- The part is a corner of a forearm frame, on the side away from the drive. It joins a tube to a cross bar.
- Datum: the elbow's axis, and the hub's face toward the arm.
- Tube: its steel root, 13.8 mm across, points straight out from the axis, 15 mm behind the face. A rod slides inside it. At the shortest setting the rod must stop against the hub 11 mm from the axis.
- Cross bar: 10 mm stainless rod, at right angles to the tube in the same plane, ending 14 mm from the axis. Seen from the arm with the tube pointing left, the bar points down.
- A cap 35 mm across, with an M6 thread, sits on the face at the axis.
- Load: up to 16.5 N m of bending at the tube, reversing.
- Touched by patients and wiped daily.
- 400 a year.

Two sockets at right angles in a round body suit a turned blank with cross bores, so I turn 6061-T6 bar, bore it and anodise it.

The hub is 60 mm across and 25 thick. The tube's socket is 13.75 mm, a 0.05 mm press on the root, and 19 mm deep. Bending of 16.5 N m gives an edge pressure of 6 × 16,500 / (13.8 × 19²) = 20 MPa, which the aluminium carries. The socket's flat floor, 11 mm from the axis, is the rod's stop.

The bar's socket is 10.1 mm, loose enough for bonding. An M5 set screw from the arm's face backs up each joint, 23 mm out and so clear of the cap.

An M6 screw holds the cap through the middle. Its head sinks into a 15.5 mm recess, 6 mm deep. The outer rim has a 2.5 mm chamfer for the hand.

The part in build123d (millimetres):

```python
"""Outer hub."""

from build123d import *

X, Y, Z = Vector(1, 0, 0), Vector(0, 1, 0), Vector(0, 0, 1)
PITCH = {2: 0.4, 3: 0.5, 4: 0.7, 5: 0.8, 6: 1, 8: 1.25, 10: 1.5}
CLEAR = {2: 2.4, 3: 3.4, 4: 4.5, 5: 5.5, 6: 6.6, 8: 8.4}
LEAD_IN = 0.5
POINT = 0.3  # height of a drill's point, as a share of its diameter
FRAME_X, FRAME_HALF = 171, 72
HUB_D = 60
HUB_X = 84
HUB_T = 25
SOCKET_PLAY = 0.1
SOCKET_FROM = 14
HUB_SCREW_R = 23
ROOT_D, ROOT_PRESS, ROOT_FROM = 13.8, 0.05, 11  # each tube's turned root is pressed to the floor of a bored socket
BRIDGE_D = 10


def facing(at, way, x_dir=None):
    """A place whose z points along way."""
    return Location(Plane(origin=at, z_dir=way, x_dir=x_dir))


def stepped(start, *steps, inside=False):
    """A turned outline as (diameter, z), from (diameter, z it ends at[, chamfer at its start, at its end]); corners that stand out are chamfered."""
    points, way = [], 1 if inside else -1
    for k, (d, end, *own) in enumerate(steps):
        proud = [not 0 <= j < len(steps) or way * (steps[j][0] - d) > 2 * LEAD_IN for j in (k - 1, k + 1)]
        a, b = own or [LEAD_IN * p for p in proud]
        points += [(d + 2 * way * a, start), (d, start + a)] if a else [(d, start)]
        points += [(d, end - b), (d + 2 * way * b, end)] if b else [(d, end)]
        start = end
    return points


def revolved(outside, inside=(), mode=Mode.ADD, at=Location()):
    """Revolves the section between two outlines about z."""
    inside = list(inside) or [(0, outside[0][1])]
    if inside[0][0] and inside[0][1] != outside[0][1]:
        inside = [(0, outside[0][1]), (0, inside[0][1])] + inside
    points = list(outside) + ([(0, outside[-1][1])] if inside[-1][1] != outside[-1][1] else []) + inside[::-1]
    points = [(d / 2, z) for k, (d, z) in enumerate(points) if (d, z) != points[k - 1]]
    with BuildSketch(Plane(at * Plane.XZ.location)) as section:
        Polygon(*points, align=None)
    revolve(section.sketch, Axis(at.position, Plane(at).z_dir), mode=mode)


def hole(at, along, d, depth, **more):
    return {"at": tuple(Vector(at)), "along": tuple(Vector(along)), "d": d, "depth": depth, **more}


def tapped(at, along, size, depth, through=False):
    """A tapped hole: depth of full thread, or the thickness that it goes through."""
    depth += 2 * PITCH[size] * through
    return hole(at, along, round(size - PITCH[size] + 0.001, 1), round(depth + 1.5 * PITCH[size] + 0.1, 1), tap=size, tap_depth=depth)


def hole_outline(h):
    d, depth = h.get("ream", h["d"]), h["depth"]
    mouth = [(h["tap"], 0), (h["tap"], h["tap_depth"]), (d, h["tap_depth"])] if "tap" in h else [(d, 0)]
    if "countersink" in h:
        mouth = [(h["countersink"], 0), (mouth[0][0], (h["countersink"] - mouth[0][0]) / 2)] + mouth[1:]
    return mouth + [(d, depth), (0, depth + POINT * d)]


def drill(holes):
    for h in holes:
        revolved(hole_outline(h), mode=Mode.SUBTRACT, at=facing(h["at"], h["along"]))


def peg(at, way, d, length, mode=Mode.ADD):
    with Locations(facing(at, way)):
        Cylinder(d / 2, length, align=(Align.CENTER, Align.CENTER, Align.MIN), mode=mode)


STUD_D = 6
HUB_SOCKETS, HUB_ROD = [(X, ROOT_D), (-Y, BRIDGE_D)], FRAME_X - FRAME_HALF - HUB_X
HUB_HOLES = ([hole((0, -HUB_D / 2, HUB_ROD), Y, BRIDGE_D + SOCKET_PLAY, HUB_D / 2 - SOCKET_FROM)]
             + [tapped(way * HUB_SCREW_R, Z, 5, HUB_ROD - d / 2 + 1, True) for way, d in HUB_SOCKETS])
HUB_SINK = 6
OUTER_HUB_OUTSIDE = stepped(0, (HUB_D, HUB_T, 1, 2.5))
OUTER_HUB_INSIDE = stepped(0, (CLEAR[STUD_D], HUB_T - HUB_SINK, 0, 0), (15.5, HUB_T), inside=True)


def hub_sockets():
    peg((ROOT_FROM, 0, HUB_ROD), X, ROOT_D - ROOT_PRESS, HUB_D / 2, Mode.SUBTRACT)
    drill(HUB_HOLES)


with BuildPart() as hub:
    revolved(OUTER_HUB_OUTSIDE, OUTER_HUB_INSIDE)
    hub_sockets()

result = hub.part
```
